- Joins an insulating rod to the live hardware at each end of an outdoor fuse cutout. One design serves both ends: 200,000 a year.
- Datum: the rod's axis, in the fitting's outer face. The rod is 19 mm across and ends 5 inside that face.
- An M10 bolt, 57.5 forward, clamps the hardware to the outer face.
- Upper end: a 1.5 mm leaf and a 2.5 mm hood must not turn. Both have 4.5 mm holes, 45.5 forward on the centreline and 71.5 forward, 7.5 to one side. A flat bracket lies on top.
- Lower end: a hinge with a 6 mm hole at the second place, a 5.2 mm peg 73.7 forward and 3 high, and ribs 25.6 apart.
- Load: 200 N along the rod, acting 173 forward.
- A rubber boot 33 across covers the rod joint and needs 3 mm of thickness.

A socket, an arm and locating pegs in one strong piece suggest an investment casting in steel, galvanised against the weather.

The socket is cast 25 mm outside and 19.8 inside, which leaves room for zinc and for the rod to enter, and is then crimped down to 19. The rod goes 29 mm deep, with a 5 mm floor behind it. Crimped, the sleeve is 24.4 across and leaves over 4 mm for rubber.

The arm is 25 wide and 11 thick. At the bolt hole the load gives 200 × 0.116 = 23 N·m over (25 − 11) × 11²/6 = 282 mm³, or 82 MPa.

Two 4 mm pegs key leaf and hood. They stand 3.5 high, less than the 4 mm stack, so the bracket above lies flat. A 6 mm notch in the arm's front end takes the hinge's peg.

The model, in CadQuery:

```python
"""End fitting."""

import math
import cadquery as cq

ROD_D, ROD_L = 19, 272
SLEEVE_D = 25
SLEEVE_L = 34
CRIMP = 0.8
ARM_Y, ARM_T, ARM_END, ARM_NOTCH = 141, 11, -77, 6
BOLT_X, BOLT_HOLE = -57.5, 11
PEGS = ((12, 0), (-14, 7.5))
PEG_D = 4
PEG_H = 3.5


def across(y):
    """The workplane square to y, with local x along x and its normal toward +y."""
    return cq.Workplane(cq.Plane((0, y, 0), xDir=(1, 0, 0), normal=(0, 1, 0)))


def round_backed(y, front, r, corner, thickness):
    """A plate from x = front that ends in a half circle about the y axis."""
    return (
        across(y)
        .moveTo(0, r)
        .lineTo(front, r)
        .lineTo(front, -r)
        .lineTo(0, -r)
        .threePointArc((r, 0), (0, r))
        .close()
        .extrude(thickness)
        .edges("|Y")
        .edges("<X")
        .fillet(corner)
    )


def crimped(d, play):
    """The outside of a sleeve that is cast to d, and crimped until its bore has this play on the rod."""
    return math.sqrt(d ** 2 + (ROD_D + play) ** 2 - (ROD_D + CRIMP) ** 2)


def make_end_fitting(play=0):
    """Origin on the rod's axis in the outer face of the arm; the socket opens toward -y."""
    sleeve = (
        across(-SLEEVE_L)
        .circle(crimped(SLEEVE_D, play) / 2)
        .extrude(SLEEVE_L - ARM_T)
        .faces("<Y")
        .edges()
        .fillet(1.5)
    )
    notch = (
        across(-ARM_T)
        .center(ARM_END, 0)
        .slot2D(2 * ARM_NOTCH + 2, ARM_NOTCH)
        .extrude(ARM_T)
    )
    arm = round_backed(-ARM_T, ARM_END, SLEEVE_D / 2, 1.5, ARM_T).cut(notch)
    pegs = (
        across(0)
        .pushPoints([(BOLT_X + x, -z) for x, z in PEGS])
        .circle(PEG_D / 2)
        .extrude(PEG_H)
        .faces(">Y")
        .edges()
        .chamfer(0.5)
    )
    socket = (
        across(-SLEEVE_L)
        .circle((ROD_D + play) / 2)
        .extrude(SLEEVE_L - ARM_Y + ROD_L / 2)
    )
    bolt_hole = across(-ARM_T).center(BOLT_X, 0).circle(BOLT_HOLE / 2).extrude(ARM_T)
    return sleeve.union(arm).union(pegs).cut(socket).cut(bolt_hole)


result = make_end_fitting()
```
